This is the top plate of a two-handed controller for a laboratory robot. It guards the circuit board and lets white lights beneath it glow through.

Datum: midway between the two front screws, x to the right, y to the rear. M3 screws stand at (±54, 0) and (±48, 78.5), on spacers that hold the plate 4 mm above the board. Two groups of four buttons, each button 4.8 mm across, lie on 10 mm radii round (±40, 59), to the front, rear, left and right. They rise 11 mm above the board. Two thumb sticks with 4 mm stems stand at (±41, 24); their 12.8 mm caps go on after the plate.

A processor module, 17.8 x 35.6 mm, is centred at (0, 67.5). Its socket alone is 8.5 mm high, and a USB plug enters from the rear. We make ten controllers a year.

Light has to come through but the board should not show, so the plate is opal acrylic. At 3 mm thick its top is 7 mm above the board, and the buttons stand 4 mm proud. Laser cutting makes outline, holes and markings in one set-up.

The processor's socket is higher than the plate, so the plate can't cover it. A bay 35 mm wide, open to the rear, leaves 8.6 mm on each side of the module and lets the USB plug in. A second bay at the front leaves two grips, joined by a bridge 20 mm deep. Overall the plate is 131 x 98 mm, with 4 mm corners for the hands.

Button holes are 5.8 mm, which gives 0.5 mm all round. Stick holes are 9 mm: the stem can slide 2.5 mm to any side, and at rest the cap hides the hole. A 15 mm square is engraved round each stick, 0.3 mm deep. The screw holes are 3.4 mm.

CAD program (FreeCAD, mm):

```python
"""Gamepad face."""

import FreeCAD as App
import Part
from FreeCAD import Vector

M3_FREE = 3.4
FACE_T = 3
FACE_CORNER = 4
FACE_HALF = [(19.5, 23.5), (27, -7.5), (65.5, -7.5), (65.5, 60), (57, 90.5), (17.5, 90.5), (17.5, 43.5)]
FRONT_SCREW, REAR_SCREW = (54, 0), (48, 78.5)
PAD_SCREWS = [(side * x, y) for x, y in (FRONT_SCREW, REAR_SCREW) for side in (-1, 1)]
BUTTON_AT = (40, 59)
BUTTON_R = 10
BUTTON_D = 4.8
BUTTONS = [(side * BUTTON_AT[0] + dx * BUTTON_R, BUTTON_AT[1] + dy * BUTTON_R) for side in (-1, 1) for dx, dy in ((0, 1), (1, 0), (0, -1), (-1, 0))]
STICKS = [(-41, 24), (41, 24)]
STICK_HOLE = 9
STICK_SEAM, ENGRAVED_W, ENGRAVED_DEPTH = 15, 0.15, 0.3  # the square seam round each stick is engraved


def both_sides(half):
    return [*half, *[(-x, y) for x, y in reversed(half)]]


def square_block(x, y, size):
    corner = Vector(x - size / 2, y - size / 2, FACE_T - ENGRAVED_DEPTH)
    return Part.makeBox(size, size, ENGRAVED_DEPTH, corner)


points = [Vector(x, y, 0) for x, y in both_sides(FACE_HALF)]
outline = Part.Face(Part.makePolygon(points + points[:1]))
face = outline.extrude(Vector(0, 0, FACE_T))
face = face.makeFillet(FACE_CORNER, [e for e in face.Edges if e.BoundBox.ZLength > FACE_T / 2])

cuts = []
for places, d in ((PAD_SCREWS, M3_FREE), (BUTTONS, BUTTON_D + 1), (STICKS, STICK_HOLE)):
    for x, y in places:
        cuts.append(Part.makeCylinder(d / 2, FACE_T + 2, Vector(x, y, -1)))
for x, y in STICKS:
    cuts.append(square_block(x, y, STICK_SEAM + ENGRAVED_W).cut(square_block(x, y, STICK_SEAM - ENGRAVED_W)))

result = face.cut(cuts)
Part.show(result)
```
